The photodiode amplifiers on our analog board pick up interference from the mains transformer and the logic beside them. They need an electrical screen, 100 a year.

Taking the board's top face as datum, the amplifiers fill an area of 48 × 32 mm and stand up to 6 mm high. Tracks on the top face must leave this area on all four sides under the screen's edge without touching it. The screen has to connect to the board's ground on every side, and it stays on for life, since nothing inside needs adjusting. It carries only its own weight, in a closed, dry case at 15 to 30 °C ambient.

Since it stays on for life, the screen can be one piece soldered straight to the board, with no frame and lid. I fold it from 0.5 mm DC01 steel, laser cut and bent four times, then tin plated so that it takes solder.

The can is 52 × 36 mm and 10 mm high. Inside, that leaves 1.5 mm round the amplifiers and 3.5 mm above them.

The walls stop 1 mm above the board, so tracks pass beneath without touching. Only one foot on each wall, 6 mm wide, reaches down to a ground pad. Four short feet also take less heat to solder than a continuous edge.

The walls end 1.5 mm short of each corner. The flat blank then needs no corner seams, and the bends do not run into one another. These narrow gaps are a small loss of screening for a much simpler part.

The part in CadQuery (millimetres):

```python
"""Shield. A folded can with open corners; a foot on each wall is soldered to the board."""

import cadquery as cq

SHIELD = (52, 36)
SHIELD_H = 10
SHIELD_T = 0.5
SHIELD_FOOT = (6, 1)
SHIELD_RELIEF = 1.5


def channel(plane, span, wall):
    """Two opposite walls with their feet, joined by the top."""
    x, r = span / 2, 2 * SHIELD_T
    return (
        cq.Workplane(plane)
        .moveTo(-x, SHIELD_FOOT[1])
        .lineTo(-x, SHIELD_H - r)
        .tangentArcPoint((r, r))
        .lineTo(x - r, SHIELD_H)
        .tangentArcPoint((r, -r))
        .lineTo(x, SHIELD_FOOT[1])
        .lineTo(x - SHIELD_T, SHIELD_FOOT[1])
        .lineTo(x - SHIELD_T, SHIELD_H - r)
        .tangentArcPoint((SHIELD_T - r, r - SHIELD_T))
        .lineTo(r - x, SHIELD_H - SHIELD_T)
        .tangentArcPoint((SHIELD_T - r, SHIELD_T - r))
        .lineTo(SHIELD_T - x, SHIELD_FOOT[1])
        .close()
        .extrude(wall / 2 - SHIELD_RELIEF, both=True)
        .pushPoints([(side * (span - SHIELD_T) / 2, SHIELD_FOOT[1] / 2) for side in (-1, 1)])
        .rect(SHIELD_T, SHIELD_FOOT[1])
        .extrude(SHIELD_FOOT[0] / 2, both=True)
    )


result = channel("XZ", *SHIELD).union(channel("YZ", *SHIELD[::-1]))
```
